A gear motor must hang over the deck of a transfer switch, its shaft pointing away from the deck and its mounting face 38 mm above it. Taking the motor's axis and the deck as datum, the motor is 50 mm in diameter and 37.5 long, with a 13 mm spigot and M4 holes at y ±21; the deck has M3 threads at x ±18, y ±34.5, and two limit switches need M2 threads on top at (25.8, -15.8) and (25.8, -6.3) and at the points opposite. Wires must leave at front and rear, 25 mm above the deck, through 9.5 mm bushes at x ±19, with a place to tie them, and one sensing lead passes each side 11 mm up. A hand can put 2.35 N m on the shaft; the cover leaves 66 mm across x, and 30,000 are made a year.

A sheet bent over the motor reaches both rows of deck threads and lets the motor hang 0.5 mm above the deck. The legs' inner faces stand 54 mm apart, 2 mm clear of the motor on each side. The hand's torque puts 2.35 / 0.042 = 56 N on each motor screw, little for 2 mm steel 56.5 mm wide.

The 2 mm thickness also gives the M2 threads five turns, so no nuts are needed. They are drilled and tapped after the progressive die. Galvanised strip needs no later coating.

The holes for bushes, two tie slots with a 4 mm bar between them, and edge notches 4.5 mm wide for the sensing leads are pierced in both legs. Both ends are alike, though only three bushes are used, so the part fits either way round. The bends have 1.6 mm inside radius.

CAD program (CadQuery, mm):

```python
"""Bridge. Both ends are alike, so that it fits either way round.

The origin lies on the motor's axis, 11 mm below the deck's upper face; z points up, away from the deck.
"""

import cadquery as cq

DECK = 11
AXIS_Y = -11  # where the axis of motor and cam lies in the whole switch; in this part it is y = 0
MOTOR_HOLES = 42
BRIDGE_W, BRIDGE_SPAN, BRIDGE_FOOT, BRIDGE_Z, BRIDGE_T = 56.5, 56, 10, 49, 2
BUSH_D, BUSH_X, BUSH_Z = 9.5, 19, 36  # the leads pass through the legs, well under the cam
BRIDGE_SCREWS = [(x, AXIS_Y + y) for x in (-18, 18) for y in (-34.5, 34.5)]
LIMIT_X = 25.8
LIMIT_HOLES = (-15.8, -6.3)
TIE_SLOT = (2.4, 4)
TIE_BAR = 4
TOP_TIE = (23.5, 12)  # a hole by the edge of the bridge's top
LEG_NOTCH, LEG_NOTCH_Z = 4.5, 22  # keeps a sensing lead from under the cover's rim
LIMIT_Z = BRIDGE_Z + BRIDGE_T


def motor_screws():
    return [(0, -MOTOR_HOLES / 2), (0, MOTOR_HOLES / 2)]


def limit_screws():
    return [(side * LIMIT_X, side * y) for side in (-1, 1) for y in LIMIT_HOLES]


leg = BRIDGE_SPAN / 2
inside, outside, end = leg - BRIDGE_T / 2, leg + BRIDGE_T / 2, leg + BRIDGE_FOOT + 2
half = [
    (inside, BRIDGE_Z),
    (inside, DECK),
    (end, DECK),
    (end, DECK + BRIDGE_T),
    (outside, DECK + BRIDGE_T),
    (outside, LIMIT_Z),
]
bend = 0.8 * BRIDGE_T  # inside radius

bridge = (
    cq.Workplane("YZ")
    .polyline(half + [(-y, z) for y, z in half[::-1]])
    .close()
    .extrude(BRIDGE_W / 2, both=True)
)
bridge = (
    bridge.edges("|X")
    .filter(lambda e: abs(e.Center().y) < end - 1 and DECK + 1 < e.Center().z < LIMIT_Z - 1)
    .fillet(bend)
)
bridge = (
    bridge.edges("|X")
    .filter(
        lambda e: abs(e.Center().y) < end - 1
        and (e.Center().z < DECK + 1 or e.Center().z > LIMIT_Z - 1)
    )
    .fillet(bend + BRIDGE_T)
)

holes = (
    cq.Workplane("XY")
    .circle(7)
    .pushPoints(motor_screws())
    .circle(4.5 / 2)
    .pushPoints(limit_screws())
    .circle(2 / 2)
    .pushPoints([(x, y - AXIS_Y) for x, y in BRIDGE_SCREWS] + [TOP_TIE, (-TOP_TIE[0], -TOP_TIE[1])])
    .circle(3.4 / 2)
    .extrude(LIMIT_Z)
)

leg_holes = (
    cq.Workplane("XZ")
    .pushPoints([(-BUSH_X, BUSH_Z), (BUSH_X, BUSH_Z)])
    .circle(BUSH_D / 2)
    .pushPoints([(-BRIDGE_W / 2, LEG_NOTCH_Z), (BRIDGE_W / 2, LEG_NOTCH_Z)])
    .slot2D(2 * LEG_NOTCH, LEG_NOTCH)
    .extrude(BRIDGE_SPAN, both=True)
)

tie_pitch = TIE_BAR + TIE_SLOT[0]
tie_slots = (
    cq.Workplane("XZ")
    .pushPoints([(0, BUSH_Z - tie_pitch / 2), (0, BUSH_Z + tie_pitch / 2)])
    .rect(TIE_SLOT[1], TIE_SLOT[0])
    .extrude(BRIDGE_SPAN, both=True)
    .edges("|Y")
    .fillet(0.7)
)

result = bridge.cut(holes).cut(leg_holes).cut(tie_slots)
```
